We need the fork that carries a robot's wrist; 1,500 a year. Zero is the wrist's bending axis at mid-width, x forward, y left, z up.

At x = -130 it bolts to the roll gear: Ø50 spigot, eight M3 on an 83 circle, 60 N m peak. On the left, at y = 43, sits the bending gear: Ø68 body, eight M3 on a 75 circle, 40 N m peak. On the right, at y = -43, is a hollow pivot: Ø38 spigot, four M3 on a 46 circle. The wrist between them is 68 wide and 44 in radius, and swings ±120°.

A motor, 40 square and 84 long, lies across at x = -94, z = -19. Its plate takes M3 at (-109, 17), (-80, 17) and (-56, -32) on the left. Its belt drives the bending gear, so one of that gear's screws lies on the line to the motor, and both strands pass between the heads. A cable stay takes M3 at (-44, 27) and (-44, 5) on the right. Covers on both sides use M3 at (-119, ±45) and (37, ±29). Cables come in through the roll gear. Two reamed Ø6 holes take the gauges that set the joints at zero: one through the right arm at (0, -35) for the bending, and one from below at x = -122, y = 0 for the roll. Keep within 120 x 120 mm across.

Nearly everything mounts on two planes, y = ±43, so I make each side one flat face, milled in one pass. The body is a sand casting in A356 round two cores: one forms the gap, the other the room for the motor and cables.

The gap is 72 mm wide, which gives the wrist 2 mm on each side. That leaves arms 7 mm thick, and the M3 threads go right through them. Each arm ends in a 53 mm radius round the axis, enough metal outside the gear's 75 mm screw circle.

The root wall is 10 mm thick. At 60 N m each of its eight screws carries 60 / 0.0415 / 8 = 180 N across the joint, which the friction of a tightened M3 holds.

At the root, a window of 45 x 53 mm in the left side lets the motor in on its plate. The right side is open over the whole motor room, so the plugs can be reached from there.

CAD program (CadQuery, mm):

```python
"""Fork."""

import math
import cadquery as cq

FOREARM_LENGTH = 430
ZERO_PIN, J5_ZERO_AT = 6, (0, -35)
J4_ZERO_X = 308  # x, from the elbow's axis, of the pin hole in the fork: a gauge bridges it and its partner across J4, the roll joint, from below at zero
DRAFT = 1.3
LEAD = 0.5
FOREARM_HALF = 60
J4_BOSS, J4_CIRCLE = 50, 83
J5_BODY, J5_CIRCLE = 68, 75
FLANGE_HOLES = 8
FORK_ROOT, FORK_ROOT_WALL, FORK_FACE, FORK_GAP = -130, 10, 43, 36
FORK_ROWS = ((-132.5, -57, 57, FOREARM_HALF, 15, 3), (-65, -55.5, 55.5, FOREARM_HALF, 14, 3), (0, -54, 54, FOREARM_HALF, 12, 3))
FORK_SLOT = ((-90, 80, 6), (-53, 17, 30), (-53, -17, 30), (-90, -80, 6), (75, -80, 6), (75, 80, 6))
J5_MOTOR = (-94, -19)
J5_WINDOW = ((-117, -41, 6), (-72, -41, 6), (-72, 12, 6), (-117, 12, 6))
J5_PLATE_SCREWS = ((-109, 17), (-80, 17), (-56, -32))
J5_TRUNNION = 38
FORK_STAY_SCREWS = ((-44, 27), (-44, 5))
FORK_COVER_SCREWS = ((-119, 45), (-119, -45), (37, 29), (37, -29))
J5_TURN = math.degrees(math.atan2(J5_MOTOR[1], J5_MOTOR[0]))
POINT = 0.182  # height of a 140 degree drill point, in diameters


def ring(count, circle, start=0):
    angles = [math.radians(start + 360 * k / count) for k in range(count)]
    return tuple((circle / 2 * math.cos(a), circle / 2 * math.sin(a)) for a in angles)


def outline(corners):
    """A sketch through corners (u, v, radius)."""
    sketch = cq.Sketch().face(cq.Wire.makePolygon([cq.Vector(u, v, 0) for u, v, _ in corners], close=True))
    for u, v, radius in corners:
        sketch = sketch.reset().vertices(cq.selectors.NearestToPointSelector((u, v, 0))).fillet(radius)
    return sketch.reset()


def turned(profile):
    """Revolves a profile of (diameter, z) about z."""
    points = [(d / 2, z) for d, z in profile]
    return cq.Workplane("XZ").polyline(points).close().revolve(360, (0, 0, 0), (0, 1, 0)).val()


def bore(d, depth):
    """A bore with a lead-in chamfer."""
    return turned([(0, 0), (d + 2 * LEAD, 0), (d, LEAD), (d, depth), (0, depth)])


def drilled(d, drill, depth):
    """A tapped or reamed hole, with the drill that goes before it."""
    deep = depth + 1
    return turned([(0, -0.5), (d, -0.5), (d, depth), (drill, depth), (drill, deep), (0, deep + POINT * drill)])


def holes(face, tool, points=((0, 0),)):
    """The tool at each point of a face whose normal goes into the metal."""
    return face.pushPoints(points).eachpoint(lambda loc: tool.moved(loc), True)


def eased(rows, count):
    """Rows at even steps, on curves through the given ones that level out at both ends."""
    rates = [[(v - u) / (b[0] - a[0]) for u, v in zip(a, b)] for a, b in zip(rows, rows[1:])]
    level = [1] + [0] * (len(rows[0]) - 1)
    slopes = [level, *([2 * p * q / (p + q) if p * q > 0 else 0 for p, q in zip(a, b)] for a, b in zip(rates, rates[1:])), level]
    for i in range(count + 1):
        s = rows[0][0] + (rows[-1][0] - rows[0][0]) * i / count
        k = max(j for j in range(len(rows) - 1) if rows[j][0] <= s)
        h = rows[k + 1][0] - rows[k][0]
        t = (s - rows[k][0]) / h
        yield [(1 + 2 * t) * (1 - t) ** 2 * a + t * (1 - t) ** 2 * h * p + t * t * (3 - 2 * t) * b + t * t * (t - 1) * h * q
               for a, b, p, q in zip(rows[k], rows[k + 1], slopes[k], slopes[k + 1])]


def half_section(s, edge, half, corner, crown):
    """Half a link's section: a face drafted from the parting, two corners, and half of each crowned side."""
    sign, lean = math.copysign(1, edge), math.tan(math.radians(DRAFT))
    a = cq.Vector(abs(edge) - lean * (half - crown - corner), half - crown - corner, 0)
    b = cq.Vector(a.x - corner, half - crown, 0)
    fall = 2 * crown / b.x
    rise = corner * (1 - fall) / (1 - fall * lean)
    knee = (a + b) * 0.25 + (a + cq.Vector(-lean * rise, rise, 0)) * 0.5
    spans = [[cq.Vector(abs(edge), 0, 0), a], [a, knee, b], [b, cq.Vector(b.x / 2, half, 0), cq.Vector(0, half, 0)]]
    return [cq.Edge.makeBezier([cq.Vector(s, side * p.y, sign * p.x) for p in span]) for side in (-1, 1) for span in spans]


# a link lofted through its rows, with a barrel at the last row
halves = [[half_section(s, edge, half, corner, crown) for edge in (lo, hi)]
          for s, lo, hi, half, corner, crown in eased(FORK_ROWS, 4)]
link = cq.Solid.makeLoft([cq.Wire.assembleEdges(a + b) for a, b in halves])
spine = cq.Edge.makeLine(cq.Vector(0, FOREARM_HALF, 0), cq.Vector(0, -FOREARM_HALF, 0))
barrel = cq.Solid.revolve(
    cq.Face.makeFromWires(cq.Wire.assembleEdges(halves[-1][1] + [spine])),
    180, cq.Vector(0, 0, 0), cq.Vector(0, 1, 0),
).toSplines(7, 1e-6)

# cover seats and root face
faced = cq.Workplane("XY", origin=(FORK_ROOT, 0, 0)).box(200, 2 * FORK_FACE, 200, centered=(False, True, True))
outside = cq.Workplane(obj=link).union(cq.Workplane(obj=barrel), clean=False).intersect(faced)

# the gap of the fork, drafted from the middle and rounded into its cheeks
gap = (
    cq.Workplane("XZ")
    .placeSketch(outline(FORK_SLOT))
    .extrude(FORK_GAP, taper=DRAFT)
    .faces("<Y").edges().fillet(3)
    .mirror("XZ", union=True)
)

# the room for the J5 motor, and its window
back = FORK_ROOT + FORK_ROOT_WALL
room = ((back, -37, 3), (-114, -41, 3), (-114, -50, 3), (-78, -50, 3), (-58, -16, 30), (-58, 16, 30), (-78, 50, 3), (-114, 50, 3), (-114, 41, 3), (back, 37, 3))
core = (
    cq.Workplane("XZ", origin=(0, FORK_GAP, 0))
    .placeSketch(outline(room))
    .extrude(FORK_GAP + FORK_FACE + 2)
    .union(
        cq.Workplane("XZ", origin=(0, FORK_FACE + 2, 0))
        .placeSketch(outline(J5_WINDOW))
        .extrude(2 * FORK_FACE + 4)
    )
)

left = cq.Workplane("XZ", origin=(0, FORK_FACE, 0))  # points are (x, z)
right = cq.Workplane("ZX", origin=(0, -FORK_FACE, 0))  # points are (z, x)
root = cq.Workplane("YZ", origin=(FORK_ROOT, 0, 0))
below = cq.Workplane("XY", origin=(0, 0, FORK_ROWS[0][1]))

# cover, reducer and motor plate screws
left_screws = FORK_COVER_SCREWS + ring(FLANGE_HOLES, J5_CIRCLE, J5_TURN + 22.5 + 180 / FLANGE_HOLES) + J5_PLATE_SCREWS
# cover, trunnion and stay screws
right_screws = FORK_COVER_SCREWS + ring(4, 46, 45) + FORK_STAY_SCREWS
cheek_tap = drilled(3, 2.5, 8.5)

result = (
    outside
    .cut(gap, clean=False)
    .cut(core, clean=False)
    # J5 pilot, trunnion pilot, J4 pilot
    .cut(holes(left, bore(J5_BODY, 8.5)), clean=False)
    .cut(holes(right, bore(J5_TRUNNION, 8.5)), clean=False)
    .cut(holes(root, bore(J4_BOSS, FORK_ROOT_WALL + 1)), clean=False)
    # screws
    .cut(holes(left, cheek_tap, left_screws), clean=False)
    .cut(holes(right, cheek_tap, [(z, x) for x, z in right_screws]), clean=False)
    .cut(holes(root, drilled(3, 2.5, 8), ring(FLANGE_HOLES, J4_CIRCLE, 180 / FLANGE_HOLES)), clean=False)
    # J5 zero pin, J4 zero pin
    .cut(holes(right, drilled(ZERO_PIN, ZERO_PIN - 0.2, 8), [J5_ZERO_AT[::-1]]), clean=False)
    .cut(holes(below, drilled(ZERO_PIN, ZERO_PIN - 0.2, 5), [(J4_ZERO_X - FOREARM_LENGTH, 0)]), clean=False)
)
```
